Glue and solvent drip onto the open drive track of a bench dispensing robot, and this part has to keep them off the rails and belt. Measured from the track's centreline and from the bench, the moving table's underside runs at 135 mm, its two uprights have their inner faces 64 mm to each side, and the plate joining them below has its top at 117 mm. The rail bearings reach 48 mm out, with a gutter from 49 to 72 mm. The end plates reach up to 118.5 mm and their outer faces are 465 mm apart, each with two M3 threads 40 mm either side of centre at 99 mm height. On the front one the head of the belt's tension bolt stands 2.8 mm proud, on the centreline at 94.5 mm height. A fixed front panel leaves a pocket 7.5 mm deep and 168 mm wide, open upward, ahead of the front plate. Service staff must get the part off with that panel in place. We need 300 a year.

Solvent would attack a paint film, so I use bare 304 sheet, 1.5 mm thick, laser cut and folded. The top is 124 mm wide, which leaves 2 mm to each upright, and lies at 132 mm, 3 mm under the table. Skirts 11 mm deep stiffen the long edges. They end 4 mm above the joining plate and 2.5 mm above the end plates, and hang over the gutter, so drips fall outside the bearings.

At each end a tab folds down 39 mm and stands 4 mm off the end plate, which clears the bolt's head by 1.2 mm. The rear tab has two 3.4 mm holes for screws, each with a 4 mm spacer sleeve behind the tab, or they would bend it inward. The front tab has two 3.8 mm slots, open at the bottom with a widened mouth, so it drops over headed studs in the front threads. With the table off and two screws undone at the rear, the cover lifts straight out of the pocket. The corners are left open, so that skirts and tabs fold freely.

The model, in CadQuery:

```python
"""Y cover. z = 0 is its top face, 132 mm above the bench; x = 0 is the track's centreline, y = 0 the middle of its length, and the front lies toward -y."""

import cadquery as cq

SHEET = 1.5
BEND_R = 1.5
CLEARANCE = {2.5: 2.9, 3: 3.4, 4: 4.5, 5: 5.5, 6: 6.6}  # ISO 273, medium
FRONT_Y = 15
REAR_Y = 480
COVER_HALF, COVER_Z, COVER_SKIRT, COVER_LIP, COVER_TAB_HALF, COVER_TAB, COVER_SPACER = 62, 132, 11, 8, 51, 39, 4
COVER_SCREWS = [(-40, 99), (40, 99)]
COVER_NECK = 3.4
COVER_SLOT = 3.8
SIDES = (-1, 1)


def folded(plane, half, drop, t=SHEET):
    """Section of a sheet bent down at both edges, its top at z = 0."""
    r = BEND_R + t
    return (
        cq.Workplane(plane)
        .moveTo(half, -drop)
        .lineTo(half, -r)
        .tangentArcPoint((half - r, 0), relative=False)
        .lineTo(r - half, 0)
        .tangentArcPoint((-half, -r), relative=False)
        .lineTo(-half, -drop)
        .lineTo(t - half, -drop)
        .lineTo(t - half, -r)
        .tangentArcPoint((r - half, -t), relative=False)
        .lineTo(half - r, -t)
        .tangentArcPoint((half - t, -r), relative=False)
        .lineTo(half - t, -drop)
        .close()
    )


COVER_END = (REAR_Y - FRONT_Y) / 2 + COVER_SPACER + SHEET

relief = SHEET + BEND_R + 0.5
across = folded("XZ", COVER_HALF, COVER_SKIRT).extrude(COVER_END - relief, both=True)
along = folded("YZ", COVER_END, COVER_TAB).extrude(COVER_HALF - relief, both=True)
cover = across.union(along)

tab_sides = (
    cq.Workplane("XZ")
    .pushPoints([(s * (COVER_TAB_HALF + COVER_HALF - relief) / 2, -(COVER_TAB + COVER_LIP) / 2) for s in SIDES])
    .rect(COVER_HALF - relief - COVER_TAB_HALF, COVER_TAB - COVER_LIP)
    .extrude(COVER_END, both=True)
)
cover = cover.cut(tab_sides)

holes = (
    cq.Workplane("XZ", origin=(0, COVER_END, 0))
    .pushPoints([(x, z - COVER_Z) for x, z in COVER_SCREWS])
    .circle(CLEARANCE[3] / 2)
    .extrude(SHEET)
)
cover = cover.cut(holes)

# open slots with a lead-in
front = cq.Workplane("XZ", origin=(0, -COVER_END, 0))
for x, z in COVER_SCREWS:
    slot = (
        front.moveTo(x, -COVER_TAB)
        .slot2D(2 * (z - COVER_Z + COVER_TAB) + COVER_NECK, COVER_SLOT, 90)
        .extrude(-SHEET)
    )
    lead_in = front.moveTo(x, -COVER_TAB).polygon(4, 2 * COVER_SLOT).extrude(-SHEET)
    cover = cover.cut(slot).cut(lead_in)

result = cover
```
